A toy dog wears a small glowing ball in front of its chest. This part is the ball's upper half, with whatever holds and lights it. 100,000 a year.

Datum: the ball's centre; the chest lies behind it.
- The lower half meets it at the centre plane with a lip 13 mm across and 0.5 mm high, and is cemented on.
- The chest has a slot 6.2 mm wide and 4.2 mm high, centred on the datum's height. From 10.9 to 14.5 mm behind the centre it widens to 10.2 mm. The chest is split down its middle and closes round whatever lies there. Upper and lower half share this room equally.
- A 3 mm LED shines forward from 13.0 mm behind the centre.
- A collar's flat front passes 2.7 mm behind the centre at 7.2 mm above it, leaning forward by 18°. Its lower edge stops 6.8 mm above the centre. The collar slides down along that face after the ball is fitted, and the ball should seem to hang from it.
- A child may pull the ball with 90 N, half of it on this part.

Light has to travel from the LED to the ball, and the same path must take the pull, so I make both one piece of tinted clear polycarbonate, injection moulded.

A stem 6 mm wide, with 2 mm of its height in this half, runs back from the bowl and ends in a T-head 10 mm wide and 1.8 mm thick. The head stops 0.2 mm short of the LED. With its draft it is 1.77 mm thick on average. Its two shoulders take 45 N: 45 / (2 x 1.77 x 2) = 6 MPa in shear, and about 22 MPa in bending. The cement carries none of that.

The bowl is 14.4 mm across with a 1.6 mm wall. A bead round the rim hides the joint, and a recess of 13.1 mm, 0.6 mm deep, takes the lower half's lip.

On top stands a solid tab 6 mm wide. Its back is cut to the collar's 18° lean with 0.2 mm of play, so the collar slides past. The tab only looks as if it carries the ball.

The tab and the sides of the stem and its head narrow upward by 1°. The tab's front is nearly 5 mm high, and without draft the clear plastic would scuff and stick in the mould. Stem and head keep their full size at the centre plane, where they meet the lower half, and are 0.07 mm narrower at their top.

The model, in build123d:

```python
"""Bell top."""

import math
from functools import cache
from build123d import *

DRAFT = 0.6
CLEAR_DRAFT = 1  # polished clear plastic scuffs and sticks at less
COLLAR = (-1.5, 0, 105)
COLLAR_LEAN = 18
BELL, BELL_D, BELL_BEAD = (-36.9, 0, 87.2), 14.4, 1.1
X = Vector(1, 0, 0)
Z = Vector(0, 0, 1)


def peg(at, way, d, length, draft=DRAFT):
    """Round, d across at its start, and growing by the draft along its way."""
    far, plane = d + 2 * length * math.tan(math.radians(draft)), Plane(at, z_dir=way)
    return Solid.make_cone(d / 2, far / 2, length, plane) if draft else Solid.make_cylinder(d / 2, length, plane)


def beyond(plane, size=300):
    """All that lies in front of a plane."""
    return plane.location * Pos(-size / 2, -size / 2, 0) * Solid.make_box(size, size, size)


RUNNING, JOURNAL = 0.1, 0.2  # play at the T-head and the lip, and at the collar
COLLAR_AT = Pos(COLLAR) * Rot(0, -COLLAR_LEAN, 0)
COLLAR_PAD = 34.4
BELL_LOOP = (5, 6, 11.5)
BELL_STEM, BELL_HEAD = (6, 4), (10, 1.8, -26)
BELL_HOLLOW, BELL_LIP = 11.2, 13


def bell_half(way):
    """A bowl with half of the bead round its rim, and half of the stem."""
    (wide, high), (head, thick, seat) = BELL_STEM, BELL_HEAD
    neck = seat + RUNNING - BELL[0]
    with BuildPart() as bowl:
        with BuildSketch(Plane.XZ):
            Circle(BELL_D / 2)
            with Locations((BELL_D / 2 - 0.2, 0)):
                Circle(BELL_BEAD)
            Rectangle(BELL_D, BELL_D, align=(Align.MIN, Align.MIN if way > 0 else Align.MAX), mode=Mode.INTERSECT)
        revolve(axis=Axis.Z)
        with BuildSketch():
            Rectangle(neck, wide, align=(Align.MIN, Align.CENTER))
            with Locations((neck + thick / 2, 0)):
                RectangleRounded(thick, head, 0.4)
        extrude(amount=way * high / 2, taper=CLEAR_DRAFT)
        Sphere(BELL_HOLLOW / 2, mode=Mode.SUBTRACT)
    return bowl.part


@cache
def make_bell_top():
    """The loop's back lies along the collar's axis, so that the collar slides down behind it."""
    thick, wide, high = BELL_LOOP
    collar = Pos(-Vector(BELL)) * COLLAR_AT * beyond(Plane((-COLLAR_PAD - JOURNAL, 0, 0), z_dir=X))
    with BuildPart() as hanger:
        with BuildSketch(Plane.YZ.offset(-thick / 2)):
            with Locations((0, high - wide / 2)):
                Circle(wide / 2)
                Rectangle(wide, wide / 2, align=(Align.CENTER, Align.MAX))
        extrude(amount=thick)
        with BuildSketch(Plane.XY.offset(high - wide - 1)):  # the tab's draft, from just under its foot
            Rectangle(thick, wide)
        extrude(amount=high, taper=CLEAR_DRAFT, mode=Mode.INTERSECT)
        add(collar, mode=Mode.SUBTRACT)
    with BuildPart() as top:
        add([bell_half(1), hanger.part])
        Sphere(BELL_HOLLOW / 2, mode=Mode.SUBTRACT)
        add(peg(-Z, Z, BELL_LIP + RUNNING, 1.6, 0), mode=Mode.SUBTRACT)
    return top.part


result = make_bell_top()
```
